A robot's lower covers are screwed on from outside, and something must hold their screws below the deck. The deck is a 6.35 mm plate with an M5 thread near its edge. Take that thread's axis and the deck's top as datum. The deck ends 22 to 24 mm outward of the axis. The cover's backing face is vertical, 28 mm outward of the axis. Its two M4 screws come in level, 30 and 64 mm below the deck's top, in line with the axis. No hand reaches behind them once the covers are on. The covers weigh under 3 kg together, shared by four of these places, and get the odd kick. The inside is dry. We build 200 robots a year, so 800 pieces.

An angle does this: a foot on top of the deck and a leg hanging past its edge. The covers' weight is a small load, under 8 N a place; 1.9 mm aluminium 5052 would carry it. A kick is not small. In that sheet a leg 24 mm wide has a section of 24 x 1.9² / 6 = 14.4 mm³, so at 193 MPa about 43 N on the lower screw, 64 mm down, would bend it for good. Taking a kick as 200 N there, the bracket is of 3 mm steel S355MC, 26 mm wide: 26 x 3² / 6 = 39 mm³, which at 355 MPa stands 216 N. This steel bends without cracking at an inside radius of 3 mm. It is laser-cut with its holes, tapped, bent once and thinly zinc-plated against rust.

The foot is 40 long, with a 5.5 mm hole 28 mm from the leg's outer face, which puts that face on the cover. The leg's inner face is then 25 mm from the axis and clears the deck's edge by at least 1 mm. The bend's inside begins 22 mm from the axis, so a square edge at 24 mm would keep the foot from lying flat. The deck's designer is asked for a 2 mm chamfer on the deck's upper edge at each bracket, which clears the bend.

Nobody can hold a nut behind the leg, so it has two tapped M4 threads, four turns deep in the 3 mm sheet. Measured from the foot's upper face they lie 33 and 67 mm down, the screws' 30 and 64 plus the sheet. The leg runs 10 mm past the lower one. A width of 26 mm leaves 11 mm of metal beside each thread.

The model, in CadQuery:

```python
"""Skirt bracket. Hangs from the deck and takes the lower covers' screws.
Drawn upside down: z = 0 is the foot's upper face, x = 0 the leg's outer face, and the deck's thread lies at x = 28."""

import cadquery as cq

SKIRT_SCREW_Z = (150, 116)
DECK_Z = 180
SHEET_T = 3  # steel S355MC, for kicks
BRACKET_FOOT = 40
BRACKET_HOLE = 28
CLEAR = {3: 3.4, 4: 4.5, 5: 5.5, 6: 6.6, 8: 9}


def angle_bracket(width, leg, foot=BRACKET_FOOT, thickness=SHEET_T):
    """An angle with its outer corner on the y axis: the foot runs along +x, the leg up."""
    return (
        cq.Workplane("XZ")
        .polyline([(0, leg), (0, 0), (foot, 0), (foot, thickness), (thickness, thickness), (thickness, leg)])
        .close()
        .extrude(width / 2, both=True)
        .edges(cq.selectors.NearestToPointSelector((thickness, 0, thickness)))
        .fillet(thickness)
        .edges(cq.selectors.NearestToPointSelector((0, 0, 0)))
        .fillet(2 * thickness)
    )


SKIRT_THREADS = [DECK_Z + SHEET_T - z for z in SKIRT_SCREW_Z]

result = (
    angle_bracket(26, SKIRT_THREADS[-1] + 10)
    .faces("<Z")
    .workplane(origin=(BRACKET_HOLE, 0, 0))
    .hole(CLEAR[5])
    .faces("<X")
    .workplane(origin=(0, 0, 0))
    .pushPoints([(0, z) for z in SKIRT_THREADS])
    .hole(4)  # tapped M4
)
```
